Job: carry the closing torque of a crimping machine's clamp from a lever at the front to an arm at the back. One shaft is needed.

Measured from the front face of the first bearing, three 6803 bearings (17 mm bore, inner ring 19.9 mm outside) sit at 0 to 5, 66 to 71 and 172 to 177 mm. The lever's hub fills 17 to 41 mm and the arm's 153 to 164 mm. Both are bored for 17 mm and take square-ended 5 x 5 keys, 16 and 10 mm long, in line with each other. Loose spacers fill the gaps from each hub to its end bearing.

The middle and last bearings must hold the shaft endways; the first may take no end load. All parts slide on from the ends. The shaft swings 65 degrees, with up to 25 N m between the hubs, 560 N across at the lever and 980 N at the arm.

Torque, bending and axial location all meet in this shaft. It is turned from 303 stainless, 188 mm long, and its 17 mm seats are ground after the keyways are milled.

A 19.05 mm shoulder fills the space from the middle bearing to the arm and stops both. It bears only on the inner ring. Three circlip grooves, 16.2 x 1.1 mm, hold the last bearing, hold the middle one against the shoulder, and stop the lever. From the first bearing to the middle seat the shaft is eased to 16.96 mm, so the middle bearing slides to its place.

The keyways are 3 mm deep, on one side, and 5 mm longer than their keys, so the square ends clear the round slot ends. On a 14 mm core, 25 N m gives 16 x 25,000 / (pi x 14³) = 46 MPa of shear. At the arm, 980 x 90 x 16 / 106 = 13,300 N mm adds 49 MPa of bending.

CAD program (build123d, mm):

```python
"""Pivot shaft. z runs back from its front end, 6 mm ahead of the first bearing's front face; each y is a place in the machine, where that end lies at SHAFT_Y."""

from build123d import *

LEAD_IN = 0.5
KEY = 5
KEY_DEPTH = 3
ROD_Y = 59
SHAFT_D = 17
SHAFT_Y = 24
SHAFT_L = 188
BEARING_W = 5
SHOULDER_D, EASED_D = 19.05, SHAFT_D - 0.04  # a shoulder stops the middle bearing and the arm; that bearing slides to its seat over an eased length
BLOCKS = [(30, 1), (96, 1), (207, -1)]  # y of one face of each bearing, and the way the bearing lies from it: 1 is back, -1 forward
FORK_W = 24
ARM_Y = 183
ARM_T = 11
KEYS = [(ROD_Y, 16), (ARM_Y + ARM_T / 2, 10)]  # y and length; square-ended, so that all of it bears


def outline(points, mode=Mode.ADD):
    """A polygon in the open sketch; a corner's third number is its radius."""
    with BuildSketch(mode=Mode.PRIVATE) as shape:
        Polygon(*[p[:2] for p in points], align=None)
        for p in points:
            if len(p) > 2:
                fillet(shape.vertices().sort_by_distance((*p[:2], 0))[0], p[2])
    add(shape.sketch, mode=mode)


def turned(points, mode=Mode.ADD):
    """Revolves (radius, z) corners about z."""
    with BuildSketch(Plane.XZ, mode=Mode.PRIVATE) as section:
        outline(points)
    revolve(section.sketch, Axis.Z, mode=mode)


def ring(bore, outside, z0, z1, mode=Mode.ADD):
    turned([(bore / 2, z0), (outside / 2, z0), (outside / 2, z1), (bore / 2, z1)], mode)


CIRCLIP_GROOVE = (16.2, 1.1)  # DIN 471
CIRCLIPS = [BLOCKS[-1][0] - SHAFT_Y, ROD_Y + FORK_W / 2 - SHAFT_Y, BLOCKS[1][0] - CIRCLIP_GROOVE[1] - SHAFT_Y]
EASED = (BLOCKS[0][0] + BEARING_W - SHAFT_Y, BLOCKS[1][0] - SHAFT_Y)
SHOULDER = (BLOCKS[1][0] + BEARING_W - SHAFT_Y, ARM_Y - SHAFT_Y)
eased = EASED_D

r, (groove, width) = SHAFT_D / 2, CIRCLIP_GROOVE
with BuildPart() as shaft:
    turned([(0, 0), (r - LEAD_IN, 0), (r, LEAD_IN), (r, SHAFT_L - LEAD_IN), (r - LEAD_IN, SHAFT_L), (0, SHAFT_L)])
    ring(eased, SHOULDER_D, *EASED, Mode.SUBTRACT)
    ring(0, SHOULDER_D, *SHOULDER)
    for z in CIRCLIPS:
        ring(groove, SHAFT_D, z, z + width, Mode.SUBTRACT)
    with BuildSketch(Plane.XZ.offset(r - KEY_DEPTH)):
        for y, length in KEYS:
            with Locations((0, y - SHAFT_Y)):
                SlotCenterToCenter(length, KEY, rotation=90)
    extrude(amount=r, mode=Mode.SUBTRACT)

result = shaft.part
```
